One shaft drives both cranks and the fan of a small vacuum pump at 2,800 rpm. Datum: middle of the motor, x along the shaft.
- Rotor: 10 mm bore, 32 mm long, centred at x = 0, pressed on.
- Two 608 bearings: 8 mm bore, 7 mm wide, inboard faces at x = ±41, pressed against a stop.
- Two identical eccentrics, turned end for end: 8 H7 bores from x = ±55.5 to ±82, slid on by hand. Each is located by an M4 screw with a 90° cone point at x = ±68.5, square to its throw. The throws must stand 180° apart.
- Fan: 6 mm bore, 6 mm deep, pressed on against a stop at x = -113.
- Load: 155 N across the shaft at each of x = ±60, and 388 N mm peak torque per crank.
- 5,000 a year.

Bending decides the 8 mm ends. The rod's 155 N acts 15.5 mm outside the bearing's middle, so the stress is 155 × 15.5 / 50 = 48 MPa, which is modest for C45 even as the load reverses.

The shaft is turned from bar and its seats are ground. Diameters fall from the middle outward, so each piece passes freely to its own seat:
- 10.03 mm for the rotor press, with a short lead at each end
- 9.95 mm up to the bearings, leaving a shoulder of about 1 mm
- 8.006 mm under the bearings
- 7.99 mm for the sliding eccentrics
- 6.08 mm for the fan, whose seat is knurled to grip

Two 90° dimples take the cone points and fix place and phase together. Both lie on the same side of the shaft. Because the eccentrics are turned end for end, that alone sets their throws 180° apart, and both dimples can be spotted in one set-up.

The part in OpenSCAD (millimetres):

```openscad
// Shaft. Along x, with a dimple for each eccentric's set screw and a stepped seat for the fan.

$fn = 96;

HEAD_X = 60;
// 608 and 6002: bore, inner ring, outside, width
MAIN_BEARING = [8, 12.5, 22, 7];
ROD_BEARING = [15, 20.4, 32, 9];
BEARING_X = 41;
JOURNAL_X = BEARING_X + MAIN_BEARING[3];
// g5 in the eccentrics' H7; journals k5
SHAFT_ENDS = [-119, 82];
SHAFT_D = 7.99;
JOURNAL_D = 8.006;
// the rotor's seat, and the shaft beside it
CORE_D = 10.03;
CORE_X = 17;
BODY_D = 9.95;
CORE_LEAD = 2;
// the fan's seat is knurled to about 6.3 and drawn plain
TIP_D = 6.08;
TIP_L = 6;
JOURNAL_L = ROD_BEARING[3];
HUB_SCREW_X = 4;
SHOULDER_X = HEAD_X + JOURNAL_L / 2;
// tip of the 90 degree dimple that sets a crank's place and phase
DIMPLE_X = SHOULDER_X + HUB_SCREW_X;
DIMPLE_Z = 2.5;

start = SHAFT_ENDS[0];
end = SHAFT_ENDS[1];

// (radius, x) points, from the middle of the shaft outwards
journal = [
    [CORE_D / 2, CORE_X],
    [BODY_D / 2, CORE_X + CORE_LEAD],
    [BODY_D / 2, BEARING_X],
    [JOURNAL_D / 2, BEARING_X],
    [JOURNAL_D / 2, JOURNAL_X + 1],
    [SHAFT_D / 2, JOURNAL_X + 1]
];

function tip(d, x) = [[d / 2, x - 0.5], [d / 2 - 0.5, x], [0, x]];

fan_end = concat(
    journal,
    [[SHAFT_D / 2, -start - TIP_L], [TIP_D / 2, -start - TIP_L]],
    tip(TIP_D, -start)
);

module bar() {
    rotate([0, 90, 0])
        rotate_extrude()
            polygon(concat(
                journal,
                tip(SHAFT_D, end),
                [for (i = [len(fan_end) - 1 : -1 : 0]) [fan_end[i][0], -fan_end[i][1]]]
            ));
}

difference() {
    bar();
    for (x = [DIMPLE_X, -DIMPLE_X])
        translate([x, 0, DIMPLE_Z])
            cylinder(h = 2, r1 = 0, r2 = 2);
}
```
